Under the lid of a delivery robot's cargo box, a foam seal needs something to press on. Positions: x rearward and y sideways from the robot's centre, heights from the floor, mm.

- Lid and roof share one sloping form: 714 × 504 at height 560, 556 × 320 at 645, 2.5 thick.
- Lid edge: a front tongue at x = −100 within y ±138, then a step out to y = ±239 on the flanks at x = −62, and out to the rim at x = 44.
- Foam: 6 thick, about 2 kPa, squeezed by a third.
- The part stands on the tub's flange at height 556, whose edge lies at x = 352 and y = ±247. The tub's mouth is 454 wide and begins at x = −97.
- Two hinge arms at y = ±107 swing up through it, crossing its top between x = −91 and −79.
- A bulkhead props its front edge at x = −110.
- Goods are lifted past it; rain reaches the seal.
- 60 a year.

To squeeze the foam evenly, the frame has to run parallel to the lid: 4 mm under its inner face everywhere. That makes it a smaller copy of the lid's sloping form, which a thermoforming tool gives in one piece. It is ABS, 2.5 mm thick, with its rim levelled to stand on the tub's flange.

The opening is routed 5.5 mm inside the lid's front edges, so the foam has a seat there. At the flanks a sloping band about 14 mm wide in plan remains, and the opening is 465 mm wide, more than the tub's mouth. Goods don't catch there.

In front the opening follows the lid's tongue to x = −94.5 and y = ±132.5, which gives the hinge arms their way through. The frame ends at x = −110, on the bulkhead.

Beside the tongue the opening begins only at x = −56.5, so the frame covers the front corners of the tub's mouth by 40.5 mm. Goods that stand there do catch when they are lifted straight up. Cutting the frame back would take the foam's seat, since the lid itself ends at x = −62: such goods must be drawn rearward past x = −56.5 before they are lifted out.

The model, in CadQuery:

```python
"""Lid frame. Stands on the tub's flange and carries the gasket all round the lid's edge."""

import math
import cadquery as cq

HALF_L = 357
HALF_W = 252
CORNER_R = 60
CREASE_R = 5
GLUE = 0.1
CARGO_Z1 = 560
TUB_Z1 = 556
ROOF_T, ROOF_Z, ROOF_L, ROOF_W, ROOF_R = 2.5, 645, 556, 320, 45
LID_X = -62
TONGUE_X = -100
TONGUE_Y = 138
GASKET_GAP = 4
ROOF_LAP = 10
LID_LAP = 5.5
OPENING_Z = 578


def lengthwise(half):
    """The points of a half outline, and their mirror image in the second coordinate."""
    return [*half, *[(x, -y) for x, y in half[::-1]]]


ROOF_RISE = ROOF_Z - CARGO_Z1
ROOF_SLOPE, FLANK_SLOPE = ROOF_RISE / (HALF_L - ROOF_L / 2), ROOF_RISE / (HALF_W - ROOF_W / 2)


def roof_plan(z, wall=0):
    """The roof's outline at the height z; with a wall, that of the room inside it."""
    t = (z - CARGO_Z1) / ROOF_RISE
    length, width, r = [a + t * (b - a) for a, b in ((2 * HALF_L, ROOF_L), (2 * HALF_W, ROOF_W), (CORNER_R, ROOF_R))]
    length -= 2 * wall * math.hypot(1, 1 / ROOF_SLOPE)
    width -= 2 * wall * math.hypot(1, 1 / FLANK_SLOPE)
    return cq.Sketch().rect(length, width).vertices().fillet(r - 0.8 * wall).reset()


FRAME_X, FRAME_Z0, FRAME_IN = TONGUE_X - ROOF_LAP, TUB_Z1 + GLUE, ROOF_T + GASKET_GAP


def frame_body(wall=0):
    """The lid's frame as a solid, a gasket's gap under lid and roof; with a wall, the room inside it."""
    inset = FRAME_IN + wall
    plans = [roof_plan(z, inset).moved(cq.Location((0, 0, z))) for z in (FRAME_Z0, ROOF_Z - inset)]
    return (
        cq.Workplane("XY")
        .placeSketch(*plans)
        .loft(ruled=True)
        .faces(">Z")
        .edges()
        .fillet(CREASE_R - wall)
    )


def frame_opening():
    r, front, side = 5.5, LID_X + LID_LAP, TONGUE_Y - LID_LAP
    return (
        cq.Workplane("XY")
        .polyline(lengthwise([(TONGUE_X + LID_LAP, side), (front, side), (front, HALF_W), (HALF_L, HALF_W)]))
        .close()
        .extrude(ROOF_Z)
        .edges("|Z")
        .filter(lambda e: abs(abs(e.Center().y) - side) < 0.01)
        .fillet(r)
        .intersect(cq.Workplane("XY").placeSketch(roof_plan(OPENING_Z)).extrude(ROOF_Z))
        .edges("|Z")
        .filter(lambda e: abs(e.Center().x - front) < 0.01 and abs(e.Center().y) > ROOF_W / 2)
        .fillet(r)
    )


behind = cq.Workplane("YZ", origin=(FRAME_X, 0, 0)).rect(2 * HALF_W, 2 * ROOF_Z).extrude(-HALF_L)

result = frame_body().cut(frame_body(ROOF_T)).cut(behind).cut(frame_opening())
```
